To keep a robot's tool level, this link joins a plate at the elbow to the tool mount, parallel to the forearm. Its two pivots are 148 mm apart, on 5.94 mm aluminium pins. Across the arm, measured from its middle plane, the elbow pin leaves room from 16.1 to 21.3 mm and the tool pin from 15.9 to 20.7 mm. Each end needs about 0.4 mm of play in all, because printed neighbours vary. The pull or push stays under 2 N. Other links pass no closer than 15 mm to its centre line. Indoors, 100 a year.

Two newtons on a 9.5 x 4.4 mm bar is 0.05 MPa, so handling sets the section, not load. What counts is the distance between the eyes and free, square running.

I print it flat and solid in PLA and ream both eyes to 6 mm, which gives 0.06 mm of play on the pins. Lead-ins keep the reamed edges clear of the pins' corners.

The bar is 4.4 mm thick throughout. That suits the 4.8 mm space at the tool. The elbow's space is 5.2 mm, so that eye gets a thrust boss, 11 mm across and 0.4 mm high, on its outer face. Both ends then have 0.4 mm of play while the rod stays straight. The boss faces up in the print, so no support is needed.

The eyes are 17.4 mm across at the elbow and 14.4 mm at the tool, and run into the bar with 10 mm fillets.

CAD program (CadQuery, mm):

```python
"""Front rod. The elbow's eye is at the origin; z = 0 is the inner face, 16.2 mm from the arm's middle plane, and z points outward."""

import cadquery as cq

FORE_L = 148
T = 4.4  # every flat link
FLANGE_T = 0.6
STACK_PLAY = 0.2  # more end play at the elbow's eye, because printed neighbours vary: it comes off the thrust boss
BOSS_T = FLANGE_T - STACK_PLAY
EYE_D = 6
BOSS_D = 11
LEAD_IN = 0.4
ROD_W, ROD_EYE_R, ROD_TOOL_R, ROD_BLEND = 9.5, 8.7, 7.2, 10


def bore(d, length):
    """A through hole from z = 0 upward, with a lead-in at each mouth."""
    r = d / 2
    return (
        cq.Workplane("XZ")
        .polyline([(0, 0), (r + LEAD_IN, 0), (r, LEAD_IN), (r, length - LEAD_IN), (r + LEAD_IN, length), (0, length)])
        .close()
        .revolve(360, (0, 0, 0), (0, 1, 0))
    )


def thrust_boss():
    """Stands on a flat link's upper face, for the next link to run against."""
    return cq.Workplane("XY").circle(BOSS_D / 2).extrude(T + BOSS_T).faces(">Z").edges().chamfer(LEAD_IN)


def straight_rod(length, end_r):
    return (
        cq.Workplane("XY")
        .box(length, ROD_W, T, centered=(False, True, False))
        .union(cq.Workplane("XY").circle(ROD_EYE_R).extrude(T))
        .union(cq.Workplane("XY").center(length, 0).circle(end_r).extrude(T))
        .edges("|Z")
        .filter(lambda e: abs(abs(e.Center().y) - ROD_W / 2) < 0.01)
        .fillet(ROD_BLEND)
    )


result = (
    straight_rod(FORE_L, ROD_TOOL_R)
    .union(thrust_boss())
    .cut(bore(EYE_D, T + BOSS_T))
    .cut(bore(EYE_D, T).translate((FORE_L, 0, 0)))
)
```
